A battery vehicle parks over a charger, whose sprung pads press up against two contacts on its underside. Please design the contact; we use 600 a year.

Datum: the contact's centre, on the face of the insulating block above it; z is up.

- Two M6 studs with countersunk heads pass up through the contact at y = ±30. Metal sleeves of 10 mm outside diameter end at z = 0 round each stud, and take the current and the clamping force.
- The charger's pad is 20 mm wide in x and 40 mm long in y. The vehicle stops within ±5 mm across and ±25 mm along.
- The second contact's centre is 80 mm away in x; keep at least 30 mm between the two.
- The pad must find a flat face between z = −9 and 1 mm below the block.
- Current is 40 A at 48 V. The pad slides a little as it lands. The air may be damp and as cold as −20 °C.

Pad and parking error together sweep 30 × 90 mm. I make the contact 36 × 100 mm, which leaves 3 mm at each side and 5 at each end. Two of them 80 mm apart still have 44 mm between them.

It is copper, laser-cut from 5 mm plate. Even beside a stud hole, 40 A in some 100 mm² or more of section is a light load, so the thickness follows from the screws: an M6 countersink meets its 6.6 mm hole at a depth of 3.4 mm, and 1.6 mm remains above it to bear on the sleeve. The heads end flush, so the pad can slide over them.

Silver plating keeps the resistance of the touching faces low, as silver's tarnish still conducts where copper's oxide does so poorly. The corners have a radius of 8; a pad at the limit of both errors still lies wholly within the outline.

The model, in CadQuery:

```python
"""Charging contact."""

import cadquery as cq

CLEAR = {3: 3.4, 4: 4.5, 5: 5.5, 6: 6.6, 8: 9, 10: 11, 12: 13.5}  # clearance holes, ISO 273
CONTACT = (36, 100, 5)
CONTACT_STUDS = (-30, 30)

w, l, t = CONTACT

# Countersinks for ISO 10642 heads, in the underside
contact = (
    cq.Workplane("XY", origin=(0, 0, -t))
    .box(w, l, t, centered=(True, True, False))
    .edges("|Z")
    .fillet(8)
    .faces("<Z")
    .workplane()
    .pushPoints([(0, y) for y in CONTACT_STUDS])
    .cskHole(CLEAR[6], 2 * 1.12 * 6, 90)
)

result = contact
```
